Radio noise must not escape round the two optical barrels behind a module's fibre ports. We need one gasket there for both.

Measured from the point midway between the barrel axes, the barrels are Ø2.9 at 3.125 mm to either side. The gasket goes over them from their front ends and stops against Ø4 flanges. Barrels and gasket are then lowered together into a metal slot 11.9 wide and 4.15 high. The slot is split at the barrel axes: a metal retainer with its other half then closes over them. Between the slot's front face and the flanges there is 0.7 mm. Behind that, the slot continues for 1 mm round the flanges. The gasket must touch the slot's front face, its rim and both barrels. It sees 0 to 70 °C and is fitted once, by hand. 50,000 a year.

A conductive silicone plate bridges all the gaps at once and stays soft over this range. It is pressed in a two-plate mould that parts along its rim.

At 0.9 mm thick it is squeezed by 22% in the 0.7 mm gap. Rubber doesn't shrink in volume, so the surplus bulges into the free space round the flanges.

The outline of 12.1 x 4.4 mm is larger than the slot by 0.2 and 0.25, so that the rim touches all round. The holes are 2.8 mm and stretch over the 2.9 mm barrels. An oversize plate could catch as it is lowered in, so its rims are rounded to 0.3 mm and its corners to 0.5.

The part in CadQuery (millimetres):

```python
"""Port gasket."""

import cadquery as cq

LC_PITCH = 6.25
PORTS = [LC_PITCH / 2, -LC_PITCH / 2]  # transmit, receive
GASKET_SIZE, GASKET_T, GASKET_HOLE, GASKET_R, GASKET_EDGE_R = (12.1, 4.4), 0.9, 2.8, 0.5, 0.3

gasket = (
    cq.Workplane("YZ")
    .box(*GASKET_SIZE, GASKET_T)
    .edges("|X")
    .fillet(GASKET_R)
    .faces("<X or >X")
    .edges()
    .fillet(GASKET_EDGE_R)
    .faces(">X")
    .workplane(origin=(0, 0, 0))
    .pushPoints([(y, 0) for y in PORTS])
    .hole(GASKET_HOLE)
)

result = gasket
```
